Friction stays hold a cabinet door at any angle and stop it when fully open. Each stay's arm pivots on the cabinet body, in the narrow gutter between the body's front lip and the shut door. We need the part that carries this pivot, one at the bottom and one, turned over, at the top.

- The lip is an upright face of 1 mm steel, 22 mm high from the cabinet's end, to which the part can be welded.
- Pivot axis: upright, 11 mm in front of the lip.
- The pivot is an M4 screw through a bush of 7.8 mm outside diameter, which is clamped on the part. The arm's mid-plane runs 3.2 mm from the clamped face, on the side of the cabinet's end.
- Load: 440 N along the arm, from 50 N at the free edge of the fully open door. That edge is 792 mm from the hinges, and each of the two arms pulls 45.4 mm from them: 50 × 792 / (2 × 45.4) = 436 N.
- Room: 22 mm forward of the lip, and 2 to 15 mm from the cabinet's end.
- Yearly need: 1,000.

The pivot needs a level seat in front of an upright lip, so the bracket is a plain angle. It is laser cut from 1.5 mm DC01, bent once, welded to the lip and coated with the body.

The foot is 10 mm high and 40 mm long, which spreads the arm's pull along the thin lip. The level leg reaches 20 mm forward and so stays inside the 22 mm gutter. It carries a 5.4 mm hole, 11 mm from the lip, for a clinch nut M4. A nut pressed into the sheet gives the screw a full thread that 1.5 mm of steel could not.

The bush stands on the ring of sheet round that hole, π/4 × (7.8² − 5.4²) = 25 mm².

The arm pulls 3.9 mm from the middle of the sheet. Across the hole, if all the pull bends the leg, the stress is 440 × 3.9 / (34.6 × 1.5² / 6) = 132 MPa. DC01 may yield from 140 MPa, so the leg bears this with little to spare.

The part in OpenSCAD (millimetres):

```openscad
// Stay bracket, as it stands at the bottom of the cabinet.
// The pivot axis is z, and z = 0 is the level leg's upper face, 13 mm above the cabinet's end. The lip's face lies at y = 11.

$fn = 96;

BODY_DEPTH = 276;
BEND_R = 1.5;
BRACKET_T = 1.5;
ARM_DEPTH = 287;
ANGLE_FOOT = 10;
ANGLE_RIM = 9;
ANGLE_L = 40;
ARM_NUT_HOLE = 5.4;

eps = 0.01;

// A rectangle between two opposite corners, its upper right corner rounded.
module rounded(low, high, radius) {
    size = high - low;
    hull() {
        translate(low) square([size.x - radius, size.y]);
        translate(low) square([size.x, size.y - radius]);
        translate(high - [radius, radius]) circle(radius);
    }
}

// The section of a sheet with its outer corner at (reach, 0), bent with inside radius r.
module folded(reach, t, r = BEND_R) {
    low = [-ANGLE_RIM, -ANGLE_FOOT];
    difference() {
        rounded(low, [reach, 0], r + t);
        rounded(low - [eps, eps], [reach - t, -t], r);
    }
}

// An angle whose foot is welded on at y = reach.
module stay_angle(half, reach) {
    rotate([90, 0, 90])
        linear_extrude(height = 2 * half, center = true)
            folded(reach, BRACKET_T);
}

module stay_bracket() {
    difference() {
        stay_angle(ANGLE_L / 2, ARM_DEPTH - BODY_DEPTH);
        translate([0, 0, -BRACKET_T - eps])
            cylinder(d = ARM_NUT_HOLE, h = BRACKET_T + 2 * eps);
    }
}

stay_bracket();
```
